Behind each bearing of a fan motor, a spring and a ring of oiled felt have to be kept in place and covered. Heights are measured from the flat underside of the bearing bracket towards the rotor, on the shaft's axis.

- The spring's four legs stand 7.5 mm from the axis at a depth of 5.1, and push away from the bracket with about 9 N.
- The felt is 16 mm across and 4 mm thick.
- Two bracket tabs have inner faces 3.7 wide, 8.7 mm either side of the axis. Their roots bend with a 1 mm inside radius.
- From each tab a lug, 2 wide and 0.5 high, is staked 0.5 inwards once the part is in place between the tabs. Its upper edge is at a depth of 1.4.
- An 8 mm washer turns on the shaft, 4.9 to 5.4 deep.
- The spinning rotor begins at a depth of 6.3.

Warm, oily air. The motor has two: 2,000,000 a year.

A cup does all three jobs: its floor carries the spring, its wall encloses the felt, and its rim rests on the bracket. It is blanked, drawn and pierced from 0.5 mm DC01, a drawing steel, and zinc-plated.

The cup is 5.6 mm deep, which puts the floor's inner face at 5.1, under the spring's legs. It ends 0.7 mm short of the rotor. A 9 mm hole clears the washer by 0.5 mm all round.

The cup is 18.2 mm across, with two flats 17.2 mm apart that fit between the tabs with 0.1 mm a side. Inside the flats 16.2 mm remains for the felt. The rim is notched 0.7 mm deep at the flats to clear the tabs' bends.

Each flat has a window 2.4 mm wide whose upper edge hangs on the lug. The lugs overlap the wall by 0.4 mm, so 9 N bears on 2 x 2 x 0.4 = 1.6 mm², under 6 MPa.

The part in FreeCAD (millimetres):

```python
"""Retainer."""

import math

import FreeCAD as App
import Part
from FreeCAD import Vector

LANCE_ROOT = 7.7
LANCE_R = 1
LANCE_IN = LANCE_ROOT + LANCE_R
LUG_Z = -1.4
CUP_D, CUP_T = 18.2, 0.5
CUP_H, CUP_R, CUP_HOLE = 5.6, 1, 9
CUP_FLATS, CUP_FLAT_R = 2 * LANCE_IN - 0.2, 4  # two flats lie between the lanced tabs
CUP_NOTCH_W, CUP_NOTCH_H = 4, 0.7  # round the roots of the lanced tabs
CUP_WINDOW_W, CUP_WINDOW_H = 2.4, 1.2


def retainer_side(skin):
    """All that lies within the cup's inner face (skin 0) or its outer face (skin CUP_T)."""
    r = CUP_D / 2 - CUP_T + skin
    flat_y = CUP_FLATS / 2 - CUP_T + skin
    corner_r = CUP_FLAT_R + skin
    # the corner arcs run from the ends of the flats to (x, y) on the round
    flat_x = math.sqrt((r - corner_r) ** 2 - (flat_y - corner_r) ** 2)
    x = flat_x * r / (r - corner_r)
    y = (flat_y - corner_r) * r / (r - corner_r)
    # and pass through (mid_x, mid_y) halfway
    mid_angle = (math.pi / 2 + math.atan2(y, x)) / 2
    mid_x = flat_x + corner_r * math.cos(mid_angle)
    mid_y = flat_y - corner_r + corner_r * math.sin(mid_angle)
    outline = [
        Part.LineSegment(Vector(-flat_x, flat_y, 0), Vector(flat_x, flat_y, 0)),
        Part.Arc(Vector(flat_x, flat_y, 0), Vector(mid_x, mid_y, 0), Vector(x, y, 0)),
        Part.Arc(Vector(x, y, 0), Vector(r, 0, 0), Vector(x, -y, 0)),
        Part.Arc(Vector(x, -y, 0), Vector(mid_x, -mid_y, 0), Vector(flat_x, -flat_y, 0)),
        Part.LineSegment(Vector(flat_x, -flat_y, 0), Vector(-flat_x, -flat_y, 0)),
        Part.Arc(Vector(-flat_x, -flat_y, 0), Vector(-mid_x, -mid_y, 0), Vector(-x, -y, 0)),
        Part.Arc(Vector(-x, -y, 0), Vector(-r, 0, 0), Vector(-x, y, 0)),
        Part.Arc(Vector(-x, y, 0), Vector(-mid_x, mid_y, 0), Vector(-flat_x, flat_y, 0)),
    ]
    face = Part.Face(Part.Wire([curve.toShape() for curve in outline]))
    side = face.extrude(Vector(0, 0, CUP_T - skin - CUP_H))
    bottom = min(side.Faces, key=lambda f: f.CenterOfMass.z)
    return side.makeFillet(CUP_R + skin, bottom.Edges)


cup = retainer_side(CUP_T).cut(retainer_side(0))
cup = cup.cut(Part.makeCylinder(CUP_HOLE / 2, CUP_H, Vector(0, 0, -CUP_H)))
cup = cup.cut(
    Part.makeBox(
        CUP_NOTCH_W, 2 * CUP_D, 2 * CUP_NOTCH_H, Vector(-CUP_NOTCH_W / 2, -CUP_D, -CUP_NOTCH_H)
    )
)
cup = cup.cut(
    Part.makeBox(
        CUP_WINDOW_W,
        2 * CUP_D,
        CUP_WINDOW_H,
        Vector(-CUP_WINDOW_W / 2, -CUP_D, LUG_Z - CUP_WINDOW_H),
    )
)

result = cup
Part.show(result)
```
